On the flat, upright flank of an outdoor robot's body, three motor leads of 3.5, 2.5 and 2 mm cross an open gap of 24 mm between two housings. This part bridges the gap and keeps out rain, and 200 are needed a year. Taking the flank and the middle of the gap as datum, the housings' walls stand 12 mm to each side, and each has a window for the leads, 13 mm high and at least 6 deep from the flank, centred on the same line. The flank is a 6 mm aluminium wall with two M3 threads at the middle of the gap, 11.5 mm above and below that line. A flat rubber seal 1 mm thick goes between each end and its housing, and has to be squeezed to 0.8 mm.

The length follows from the seals: 24 mm less two of 0.8 leaves 22.4 mm, so fitting the cover squeezes both ends at once. I mill it from 6061 plate in two set-ups, because the length has to be held closely for that squeeze.

It is 32 mm high and 8.5 thick. A groove of 13 by 6 mm along its back continues the housings' windows and leaves a 2.5 mm roof over the leads. The full height beside the groove gives the end faces broad lands for the rubber.

Two M3 screws, 23 mm apart, go through those lands, clear of the leads. Their heads sit in counterbores 2.5 mm deep. The rubber seals only the ends: if the back lay metal on metal, rain running down the flank could creep in to the leads. So I have the back fitted with a thin film of face sealant, above and below the groove, round the screw holes and on under the rubber to each housing. With the screws out and the sealant cut, the cover lifts straight off the flank, and the leads can stay where they are.

The model, in CadQuery:

```python
"""Lead cover. The origin is on the flank at the middle of the gap, level with the windows' centres; x runs along the leads, y up and z out from the flank."""

import cadquery as cq

CLEAR = {2: 2.4, 2.5: 2.9, 3: 3.4, 4: 4.5, 5: 5.5, 6: 6.6, 8: 8.4}  # ISO 273
DUCT_HALF = 14
LEAD_COVER = dict(high=32, t=8.5, way=(13, 6))
LEAD_SEAL_T, PINCH = 1, 0.8  # flat rubber is squeezed to this share of its thickness
CAP_START = 38

LEAD_COVER_LONG = CAP_START - DUCT_HALF - 2 * PINCH * LEAD_SEAL_T
LEAD_COVER_SCREWS = [(0, way * (LEAD_COVER["high"] / 2 - 4.5)) for way in (1, -1)]

wide, deep = LEAD_COVER["way"]

cover = (
    cq.Workplane("XY")
    .box(LEAD_COVER_LONG, LEAD_COVER["high"], LEAD_COVER["t"], centered=(True, True, False))
    .edges("|Z")
    .fillet(2)
    # the back above and below it is fitted with face sealant
    .cut(cq.Workplane("XY").box(40, wide, deep, centered=(True, True, False)))
    .faces(">Z")
    .workplane(origin=(0, 0, 0))
    .pushPoints(LEAD_COVER_SCREWS)
    .cboreHole(CLEAR[3], 6, 2.5)
)

result = cover
```
